Design the body of a hand-held suction lifter, with the fixed half of its grip. We need 100,000 a year, for building sites. Heights are from the panel, offsets from the stem's axis.

- Pad: flat top at 7 mm, 107 mm across. Press it in a ring that seals at least 100 mm. Its middle rises to 11.7 mm.
- Stem: 8 mm square, sliding without turning.
- Spring: 19 mm outside, 16.2 inside, ceiling at 22 mm.
- Washer: 29 mm, 500 N, seat at 25 mm.
- Shut lever: meets the grip 2.5 mm off axis, in an arch 120 mm wide, 15 mm deep, top at 99.8 mm. It has 5.6 mm sockets, 35 mm either side, at 86.8 mm. Keep the legs 35 mm out at 44 mm height.
- Open lever: its underside runs from 9 mm off axis at height 25 to 5.3 mm at 35. Stop it within 3 degrees.

The grip takes 300 N upward or 150 N along the panel.

One ABS moulding can be dish and handle at once, and the volume pays for its mould. The halves part in the plane of the handle; a slide draws the dish's inside downward.

The dish has 3 mm walls and a rim 107 mm across. Twelve ribs, 2 mm at the root, lead the washer's 500 N outward. The rings and guide boss end at 12.5 mm, which leaves 0.8 mm over the raised pad. The boss is 15 mm wide, so it also centres the spring. Its square guide narrows from 8.5 to 8.3 mm for draft. The washer's seat slopes 0.6 degrees one way, as a single plane.

The 150 N along the panel bends the arch at its feet. It is 9.5 mm thick, and gussets behind the legs deepen the roots to about 15.6 mm. Their slope follows the open lever with a 0.3 mm gap, so they are its stop too. A channel from the mating side cores out the arch, and two 5 mm pegs fit the sockets.

CAD program (build123d, mm):

```python
"""Housing."""

from math import cos, radians, sin, sqrt, tan
from build123d import *

DRAFT, EDGE_R, ROOT_R = 1, 1, 0.5
FAR = 100  # cuts right through
PAD_T = 7
WALL = 3
RIM_D, SKIRT_D, SKIRT_Z = 107, 106.5, 14
TOP_D, TOP_Z = 91, 25
TOP_DRAFT = 0.6  # the flat top falls away from the parting line
BOSS_D, BOSS_Z = 15, 12.5  # guides the stem and the spring
RIBS, RIB_T, RIB_Z = 12, 2, 13.5  # carry the cam's thrust to the skirt
RINGS = (64, 2), (22, 3.5)  # bore and wall: one under the handle's feet, one round the spring
CEILING = TOP_Z - WALL
TOP_SLOPES = [Plane(Location((0, 0, TOP_Z), (0, way * TOP_DRAFT, 0))) for way in (-1, 1)]
SEAT = TOP_SLOPES[1]  # the washer's seat is one plane, drafted one way only
WASHER_D, WASHER_T = 29, 1.5
STEM = 8
STEM_PLAY = 0.4
GUIDE = STEM + STEM_PLAY + 0.1  # the wide end of the housing's square guide
CAM_LOW, CAM_HIGH, SWING = 8.5, 13, 70
PIN_Z = TOP_Z + WASHER_T + CAM_LOW
SHUT_Z = TOP_Z + WASHER_T + CAM_HIGH
CORNER, CORNER_R, CROWN_R, LEAN, BAND = (38, 31), 22, 125, 20, 15
MATING_X = 2.5
HANDLE_T = 9.5
TOE_Y, TOE_H, TOE_R, COVE_R = 23, 5.5, 5, 2
FLOOR = 2.7  # of the sockets and of the fixed handle's channel
HANDLE_FOOT = TOP_Z - SHUT_Z
CROWN_WALL, LEG_WALL, LEG_WAIST = 3.5, 6.2, 16  # beside the fixed handle's channel; LEG_WALL up to this height
GUSSET_INSET, GUSSET_GAP, GUSSET_R = 1.2, 0.3, 15  # from the leg's edges, from the open lever's bar, blend into the leg
TOE_HOLE_D, TOE_HOLE_Y, TOE_HOLE_Z = 3, 29.5, 27  # cores each toe from below
PEG_Y = 35
PEG_D = 5
PEG_L = 3
PEG_BRIDGE, CHANNEL_R = 5.2, 1.2  # across the channel under each peg; the channel's corners
PEG_DROP = 0.2  # below the sockets, since the vacuum draws the dish and the lever down
BAR_LOW = 5
BAR_HIGH = 16.5
CROWN_Z = CORNER[1] - sqrt((CROWN_R - CORNER_R) ** 2 - CORNER[0] ** 2)  # centre of the crown's arc


def on_crown(y, inset=BAND / 2):
    """The point at y on the crown, inset from its outer edge."""
    return y, CROWN_Z + sqrt((CROWN_R - inset) ** 2 - y ** 2)


def on_leg(z, inset=BAND / 2):
    """The point at height z on a leg, inset from its outer edge."""
    return CORNER[0] + (CORNER_R - inset) / cos(radians(LEAN)) + (z - CORNER[1]) * tan(radians(LEAN)), z


def corner_ends(inset=BAND / 2):
    """Where the corner's arc meets the leg, and where it meets the crown."""
    return on_leg(CORNER[1] - (CORNER_R - inset) * sin(radians(LEAN)), inset), on_crown(CORNER[0] * (CROWN_R - inset) / (CROWN_R - CORNER_R), inset)


def arch(inset, *foot):
    """The arch's outline, closed through the points of its foot."""
    knee, shoulder = corner_ends(inset)
    with BuildSketch(mode=Mode.PRIVATE) as outline:
        with BuildLine():
            Polyline(*foot, knee)
            RadiusArc(knee, shoulder, inset - CORNER_R)
            mirror(about=Plane.YZ)
            RadiusArc(shoulder, (-shoulder[0], shoulder[1]), inset - CROWN_R)
            Line(foot[0], (-foot[0][0], foot[0][1]))
        make_face()
    return outline.sketch


def tapered(outline, start, end, angle=DRAFT):
    """Slabs of that outline at x = start, narrowing by their draft toward x = end."""
    with BuildPart(mode=Mode.PRIVATE) as slab:
        with BuildSketch(Plane.YZ.offset(start)):
            add(outline)
        extrude(amount=abs(end - start), dir=(end - start, 0, 0))
    neutral = Plane((start, 0, 0), z_dir=(end - start, 0, 0))
    return [solid.draft(solid.faces().filter_by(Axis.X, reverse=True), neutral, angle) for solid in slab.solids()]


def gussets():
    """Behind each leg, sloped like the underside of the open lever's bar, which they stop."""
    root, outer, inner = HANDLE_FOOT - 1, GUSSET_INSET, BAND - GUSSET_INSET
    top = PIN_Z - SHUT_Z + (BAR_LOW - GUSSET_GAP - MATING_X * sin(radians(SWING))) / cos(radians(SWING))
    with BuildSketch(mode=Mode.PRIVATE) as outline:
        Polygon(on_leg(root, outer), on_leg(BAR_HIGH, outer), on_leg(BAR_HIGH, inner), on_leg(root, inner), align=None)
        mirror(about=Plane.YZ)
    with BuildPart(mode=Mode.PRIVATE) as wedges:
        add(tapered(outline.sketch, 0, HANDLE_T))
        with BuildSketch(Plane.XZ) as side:
            Polygon((0, root), (MATING_X + (top - root) / tan(radians(SWING)), root), (MATING_X, top), (MATING_X, BAR_HIGH), (0, BAR_HIGH), align=None)
            fillet(side.vertices().group_by(Axis.Y)[1], GUSSET_R)
        extrude(amount=FAR, both=True, mode=Mode.INTERSECT)
    return wedges.part


def fixed_handle():
    """The fixed half of the grip, part of the housing."""
    front, root, sill = MATING_X - HANDLE_T, HANDLE_FOOT - 2, HANDLE_FOOT + 0.2
    with BuildSketch(mode=Mode.PRIVATE) as outline:
        add(arch(0, on_leg(root, 0)))
        add(arch(BAND, (TOE_Y - 2.5, root), on_leg(HANDLE_FOOT + TOE_H, BAND)), mode=Mode.SUBTRACT)
        fillet(outline.vertices().group_by(Axis.Y)[1], TOE_R)
    # A channel cores it out from the mating face, narrows down the legs and runs out between the gussets
    with BuildSketch(mode=Mode.PRIVATE) as channel:
        add(arch(CROWN_WALL, on_leg(sill, LEG_WALL), on_leg(LEG_WAIST, LEG_WALL)))
        add(arch(BAND - CROWN_WALL, on_leg(sill, BAND - LEG_WALL), on_leg(LEG_WAIST, BAND - LEG_WALL)), mode=Mode.SUBTRACT)
        fillet(channel.vertices().filter_by(lambda v: sill + 1 < v.Y < CORNER[1]), TOE_R)
        fillet(channel.vertices().group_by(Axis.Y)[0], CHANNEL_R)
        with Locations(on_crown(-PEG_Y), on_crown(PEG_Y)):
            Rectangle(PEG_BRIDGE, BAND, mode=Mode.SUBTRACT)
        fillet(channel.vertices().filter_by(lambda v: abs(abs(v.X) - PEG_Y) < PEG_BRIDGE and v.Y > CORNER[1]), CHANNEL_R)
    with BuildPart(mode=Mode.PRIVATE) as handle:
        for face_x in (front - COVE_R - 0.5, MATING_X):
            add(tapered(outline.sketch, 0, face_x))
        # The front face, which runs into the dish in a cove
        with BuildSketch(Plane.XZ):
            with Locations((front, HANDLE_FOOT - 0.3)):
                RectangleRounded(BAND, FAR, COVE_R, align=(Align.MAX, Align.MIN))
        extrude(amount=FAR, both=True, mode=Mode.SUBTRACT)
        rims = handle.faces().filter_by(Axis.X).filter_by_position(Axis.X, front - 0.1, MATING_X + 0.1).edges()
        fillet(rims.filter_by(lambda e: e.bounding_box().max.Z > HANDLE_FOOT + COVE_R), EDGE_R)
        add(gussets())
        add(tapered(channel.sketch, HANDLE_T, front + FLOOR, DRAFT / 2), mode=Mode.SUBTRACT)
        fillet(handle.edges(Select.LAST).group_by(Axis.X)[0], EDGE_R)
        with BuildSketch(Plane.YZ.offset(MATING_X)):
            with Locations(on_crown(-PEG_Y), on_crown(PEG_Y)), Locations((0, -PEG_DROP)):
                Circle(PEG_D / 2)
        extrude(amount=PEG_L, taper=DRAFT)
        fillet(handle.edges(Select.LAST).group_by(Axis.X)[-1], EDGE_R / 2)
    return handle.part


rim, skirt, top, hub = RIM_D / 2, SKIRT_D / 2, TOP_D / 2, RINGS[-1][0] / 2 + 1
underside = Plane((0, 0, CEILING), z_dir=(0, 0, -1))
with BuildPart() as housing:
    with BuildSketch(Plane.XZ) as section:
        Polygon((0, CEILING), (top - 1, CEILING), (skirt - WALL, SKIRT_Z - 1), (rim - WALL, PAD_T), (rim, PAD_T), (skirt, SKIRT_Z), (top, TOP_Z), (0, TOP_Z), align=None)
        fillet(section.vertices().filter_by(lambda v: top - 2 < v.X < rim and v.Y < TOP_Z - 1), EDGE_R)
    revolve()
    for slope in TOP_SLOPES:
        split(bisect_by=slope, keep=Keep.BOTTOM)
    # The washer's seat
    with BuildSketch(SEAT):
        Circle(WASHER_D / 2)
    extrude(amount=-1)
    # Two rings and the guide boss
    for bore, thickness in RINGS:
        with BuildSketch(underside):
            Circle(bore / 2 + thickness)
        extrude(amount=CEILING - BOSS_Z, taper=DRAFT / 2)
        with BuildSketch(Plane.XY.offset(BOSS_Z)):
            Circle(bore / 2)
        extrude(amount=CEILING - BOSS_Z, taper=DRAFT / 2, mode=Mode.SUBTRACT)
    with BuildSketch(underside):
        Circle(BOSS_D / 2)
    extrude(amount=CEILING - BOSS_Z, taper=DRAFT)
    # Ribs from the ring to the shoulder
    with BuildPart(mode=Mode.PRIVATE) as rib:
        with BuildSketch(Plane.YZ):
            with Locations((0, RIB_Z)):
                Trapezoid(RIB_T, CEILING + 1 - RIB_Z, 90 - DRAFT, rotation=180, align=(Align.CENTER, Align.MAX))
        extrude(amount=rim)
        with BuildSketch(Plane.XZ):
            Polygon((hub, RIB_Z), (skirt - WALL / 2, RIB_Z), (top - 1, CEILING + 1), (hub, CEILING + 1), align=None)
        extrude(amount=RIB_T, both=True, mode=Mode.INTERSECT)
    with PolarLocations(0, RIBS, 180 / RIBS):
        add(rib.part)
    fillet(housing.edges().filter_by_position(Axis.Z, CEILING - 0.01, CEILING + 0.01).filter_by(lambda e: (e @ 0.5).length < top - 3), ROOT_R)
    # Square guide: it keeps the lever in line with the handle
    with BuildSketch(Plane.XY.offset(BOSS_Z)):
        Rectangle(GUIDE, GUIDE)
    extrude(amount=TOP_Z + 1 - BOSS_Z, taper=DRAFT / 2, mode=Mode.SUBTRACT)
    with Locations((0, 0, SHUT_Z)):
        add(fixed_handle())
    with BuildSketch(Plane.XY.offset(CEILING)):
        with Locations((MATING_X - HANDLE_T / 2, 0)), GridLocations(0, 2 * TOE_HOLE_Y, 1, 2):
            Circle(TOE_HOLE_D / 2)
    extrude(amount=TOE_HOLE_Z - CEILING, taper=DRAFT, mode=Mode.SUBTRACT)

result = housing.part
```
